The air and signal hose of a robot ends at its gripper, and a bought hinged clamp takes its pull there. I need the piece between clamp and gripper.

The gripper's top plate is level and has two M8 threads, 40 mm apart. The clamp's foot stands on an upright face parallel to the line of those threads, 32 mm away from it, and looks away from them. It has two M8 threads, 40 apart on a level line 68 mm above the plate. A second place 36 mm lower should be open to the fitter. The hose, 66 mm thick, runs upright through the clamp, 45 mm out from that face.

A return spring pulls on the hose with up to 335 N, mostly upward, at every cycle. Expect dust and hosing down. 1,000 a year.

A folded angle joins the level plate to the upright face with one bend and no welding, and it needs no tool at this number. I use S235, 5 thick and 64 wide, tumbled and powder-coated.

The foot is 62 long, with two 9 mm holes 32 from the clamp's face. The leg is 90 high, with two pairs of holes at 32 and 68, so the clamp can go on at either height.

An upward pull tries to peel the foot off the plate, and it bends most at its own screws. The lever there is 45 + 32 = 77 mm, so 335 N gives 25.8 N m. Across 64 mm less two holes, the 5 mm plate sees 25,800 / 192 = 134 MPa. That leaves a fair margin below the steel's 235 for a load that repeats. The bend has an inside radius of 5, equal to the plate, and the corners are rounded so that they don't catch the hose.

The model, in FreeCAD:

```python
"""Hose bracket."""

import math
import FreeCAD as App
import Part
from FreeCAD import Vector

CLEAR = {3: 3.4, 4: 4.5, 5: 5.5, 6: 6.6, 8: 9, 10: 11, 12: 13.5, 16: 17.5, 24: 25}

thick = 5
radius = 5
foot = 62
leg = 90
width = 64
corner = 5
hole = CLEAR[8]
foot_holes = [(32, -20), (32, 20)]
leg_holes = [(y, z) for z in (32, 68) for y in (-20, 20)]

X, Y, Z = Vector(1, 0, 0), Vector(0, 1, 0), Vector(0, 0, 1)

outer = radius + thick


def point(x, z):
    return Vector(x, -width / 2, z)


def bend(r):
    """The point halfway round the bend at radius r."""
    return point(outer - r * math.cos(math.pi / 4), outer - r * math.sin(math.pi / 4))


profile = Part.Wire([
    Part.makeLine(point(outer, 0), point(foot, 0)),
    Part.makeLine(point(foot, 0), point(foot, thick)),
    Part.makeLine(point(foot, thick), point(outer, thick)),
    Part.Arc(point(outer, thick), bend(radius), point(thick, outer)).toShape(),
    Part.makeLine(point(thick, outer), point(thick, leg)),
    Part.makeLine(point(thick, leg), point(0, leg)),
    Part.makeLine(point(0, leg), point(0, outer)),
    Part.Arc(point(0, outer), bend(outer), point(outer, 0)).toShape(),
])
bracket = Part.Face(profile).extrude(Y * width)

# Round the free corners of the foot and the leg
corners = []
for e in bracket.Edges:
    c = e.CenterOfMass
    at_side = abs(abs(c.y) - width / 2) < 1e-4
    at_end = abs(c.x - foot) < 1e-4 or abs(c.z - leg) < 1e-4
    if at_side and at_end:
        corners.append(e)
bracket = bracket.makeFillet(corner, corners)

holes = [Part.makeCylinder(hole / 2, thick + 2, Vector(x, y, -1), Z) for x, y in foot_holes]
holes += [Part.makeCylinder(hole / 2, thick + 2, Vector(-1, y, z), X) for y, z in leg_holes]
bracket = bracket.cut(holes)

result = bracket
Part.show(result)
```
